Two ball bearings on a 15.005 mm journal need their inner rings held 7.5 mm apart, face to face, and this part does that inside a sealed encoder. The rings are 20.4 mm across, with 0.3 mm edges at the bore, and the bearings' seals begin just outside that diameter and stand still while the part turns at up to 6,000 rpm. It passes on 200 N of thrust, and also takes the press force when the bearings are driven together. 6,000 are needed a year.

The length sets the bearing spacing, so the two end faces must be parallel and 7.5 mm apart. A plain sleeve does this, turned from free-cutting steel, which cuts cleanly and stands the press force without bruising. It is blackened.

The 15.1 mm bore slides over the journal with about 0.1 mm to spare, so only the bearings need a press fit. The outside is 18.5 mm: inside the 20.4 mm rings, and so clear of the standing seals. Chamfers of 0.2 mm keep burrs off the ring faces.

Contact runs from the ring's edge at 15.6 mm to the sleeve's chamfer at 18.1 mm, about 66 mm². Thrust of 200 N therefore presses with 3 MPa.

CAD program (CadQuery, mm):

```python
"""Inner spacer."""

import cadquery as cq

BEARING_W = 9
FRONT_Z = -1.5
REAR_Z = 15
SPACER_Z, SPACER_EDGE = FRONT_Z + BEARING_W, 0.2
INNER_SPACER = (18.5, 15.1, REAR_Z - SPACER_Z)  # outside, bore, length


def sleeve(outside, bore, length, c):
    return (
        cq.Workplane("XY")
        .circle(outside / 2)
        .circle(bore / 2)
        .extrude(length)
        .faces("<Z or >Z")
        .edges()
        .chamfer(c)
    )


result = sleeve(*INNER_SPACER, SPACER_EDGE)
```
